- Takes the run-off of a wash trough to a hose. Two in each machine, 120 a year.
- Datum: the drain hole's axis, at the upper face of the trough's floor.
- The floor is stainless 316 sheet, 1.2 thick, with a hole of 14.2.
- The trough must empty completely.
- The hose has a bore of 13. It runs level to a wall fitting whose axis lies 53.2 below the datum; the fitting's barb ends 186 or 246 to the side.
- The housing's floor is 75.2 below the datum.
- Flow: up to 2 l/min of water, or 0.4 l/min of solvent, without pressure.

An elbow fitting would add a thread and a seal in the solvent's way. A bent tube, welded into the floor, has neither. It is 316 like the trough, 14 mm outside and 12 mm inside, so the 13 mm hose grips it. At 2 l/min the water would need only 0.3 m/s in the full bore.

The upper end is flush with the trough's floor, so no rim holds liquid back. From there the pipe drops to the wall fitting's height and turns level with a radius of 28 mm, twice its diameter. A straight tail of 25 mm takes hose and clip.

The part in CadQuery (millimetres):

```python
"""Drain pipe. The brief's datum is at x = y = 0, z = 145.2; the tail points toward -x."""

import cadquery as cq

SKIN = 1.2
TANK_Z = 144
DRAIN_D = 12
DRAIN_BARB = 14
OVERFLOW_R = 28
OVERFLOW_TAIL = 25
DRAIN_Z = 92
mouth = TANK_Z + SKIN

path = (
    cq.Workplane("XZ")
    .moveTo(0, mouth)
    .lineTo(0, DRAIN_Z + OVERFLOW_R)
    .tangentArcPoint((-OVERFLOW_R, DRAIN_Z), relative=False)
    .lineTo(-OVERFLOW_R - OVERFLOW_TAIL, DRAIN_Z)
)

pipe = (
    cq.Workplane("XY", origin=(0, 0, mouth))
    .circle(DRAIN_BARB / 2)
    .circle(DRAIN_D / 2)
    .sweep(path)
)

result = pipe
```
